Inside a robot's forearm, this part carries torque from a gear at the elbow to the reducer that rolls the wrist. Two further shafts run through it. Positions are measured forward from the rear face of the rear bearing.

- Ball bearings 55 x 90 x 18 mm at 0 to 18 and 631 to 649 mm.
- Lip seals for Ø60 at 21 to 29 and 620 to 628 mm.
- Gear with a keyed Ø55 bore, from 32 mm behind the datum up to the rear bearing. Another bearing begins at 32 mm behind.
- Reducer sleeve with a keyed Ø55.08 bore at 672 to 748 mm. It slides on from the front.
- Openings on the way: Ø69.
- A Ø40 tube turns inside at its own speed. A 40 x 47 x 4 mm seal closes the gap at the front end.
- Peak torque 64 N m at up to 1,125 rpm.
- Grease at both ends, dry between the seals.
- 400 a year.

The diameters are boxed in: Ø40 turning inside, Ø55 bearings outside. A Ø43 bore leaves 1.5 mm round the inner tube and 6 mm of wall at the seats. The key seats are only 3 mm deep, for low keys 10 mm wide, so 3 mm of wall remains under them.

Torque is no problem. At 64 N m the Ø55 ends see about 3 MPa in shear. Between the seals the tube grows to Ø62 for stiffness and still passes the Ø69 openings.

It starts as drawn 42CrMo4 tube, which saves boring 774 mm of length. The ends are turned, the key seats milled, and the part hardened and ground where bearings and seals run. Each seal has a Ø60 track 14 mm long, whose step also forms the bearing's shoulder. The front mouth is opened to Ø47 over 4 mm for the small seal.

CAD program (CadQuery, mm):

```python
"""J4 shaft, which drives the wrist's roll. It lies along z, front end up; the rear face of the rear bearing, the brief's datum, is at z = 1."""

import cadquery as cq

LEAD = 0.8  # lead-in chamfer of seats and shaft ends


def profile(steps, inside=False):
    """The corners (radius, z) of a turned contour, given as (z, d, z, d, ..., z), with a lead-in at each free edge."""
    side, points = -1 if inside else 1, []
    for k in range(1, len(steps), 2):
        r = steps[k] / 2
        for z, other, way in ((steps[k - 1], k - 2, 1), (steps[k + 1], k + 2, -1)):
            rise = side * (r - steps[other] / 2) if 0 < other < len(steps) else 3 * LEAD
            lead = min(LEAD, rise / 2, (steps[k + 1] - steps[k - 1]) / 4) if rise > 0.4 else 0
            points += [(r - side * lead, z), (r, z + way * lead)][::way] if lead else [(r, z)]
    return points


KEY_WIDTH, KEY_PROUD, KEY_SUNK = 10, 3, 3  # parallel key: width, proud of the shaft, sunk in it
KEY_LENGTH = 22
KEY_HEIGHTS = (-14, 710)
SEAL_D = 60
TUBE_SEAL = (40, 47, 4)

REAR_BEARING_X = 1
FRONT_BEARING_X = 632
J4_END = 745
SEAL_TRACK = 14

D = 55
SEAT_D = D + 0.02  # a ground shaft under inner rings and gears: k5 to m5

outside = (-29, SEAT_D, REAR_BEARING_X + 18, SEAL_D, REAR_BEARING_X + 18 + SEAL_TRACK, 62,
           FRONT_BEARING_X - SEAL_TRACK, SEAL_D, FRONT_BEARING_X, SEAT_D, J4_END)
bore = (-29, 43, J4_END - TUBE_SEAL[2], TUBE_SEAL[1], J4_END)

blank = (
    cq.Workplane("XZ")
    .polyline(profile(outside) + profile(bore, True)[::-1])
    .close()
    .revolve(360, (0, 0, 0), (0, 1, 0))
)

# The keys lie in the shaft, on +x
keys = (
    cq.Workplane("YZ")
    .workplane(offset=D / 2 - KEY_SUNK)
    .pushPoints([(0, z) for z in KEY_HEIGHTS])
    .slot2D(KEY_LENGTH, KEY_WIDTH, 90)
    .extrude(KEY_SUNK + KEY_PROUD)
)

result = blank.cut(keys)
```
